A liquid tank hangs under a vehicle's deck, and this piece both closes its open top and carries it. The deck has four M10 threads on a rectangle of 320 x 1,010 mm about the tank's centre. The tank's walls, to be welded on from below, measure 448 mm across the short way and 972 mm at their widest the long way; the two walls at the ends of the long way lie at ±480 mm. Full, the tank weighs 310 kg, and rough floors may treble that. It carries water or diesel, with spray and mud around it, and the yearly number is 50.

Everything hangs on the strips outside the walls. At three times its weight the tank pulls 310 × 9.81 × 3 / 4 = 2.3 kN at each screw, 25 mm outside the end wall. Spread over about 66 mm of a 6 mm plate, that is 57 Nm / 396 mm³ = 144 MPa, below the yield of stainless 304.

The plate therefore stays flat, with no folded flange: 470 x 1,050 mm, laser cut, with 10 mm corners. It stands 11 mm beyond the walls on the long sides, enough for an outside weld, and 45 mm beyond the end walls for the screws. Four 11 mm holes match the deck. The same grade as a stainless tank makes the closing weld simple, and the piece is painted with it.

CAD program (CadQuery, mm):

```python
"""Belly tank base."""

import cadquery as cq

SIDES = (-1, 1)


def grid(u, v, centre=(0, 0)):
    """Four points u by v apart, or two if one of these is 0."""
    return sorted({(centre[0] + a * u / 2, centre[1] + b * v / 2) for a in SIDES for b in SIDES})


CLEAR = {3: 3.2, 5: 5.5, 6: 6.6, 8: 9, 10: 11, 12: 13.5, 16: 17.5, 20: 22, 24: 26}
BELLY_TANK = {"length": 440, "width": 960, "height": 530, "wall": 4}
TANK_PLATE_T = 6
TANK_FOOT = 45


def tank_bolts(tank):
    return grid(tank["length"] - 120, tank["width"] + TANK_FOOT + 5)


def tank_base(tank):
    return (
        cq.Workplane("XY")
        .box(tank["length"] + 30, tank["width"] + 2 * TANK_FOOT, TANK_PLATE_T, centered=(True, True, False))
        .edges("|Z")
        .fillet(10)
        .faces(">Z")
        .workplane(origin=(0, 0, TANK_PLATE_T))
        .pushPoints(tank_bolts(tank))
        .hole(CLEAR[10])
    )


result = tank_base(BELLY_TANK)
```
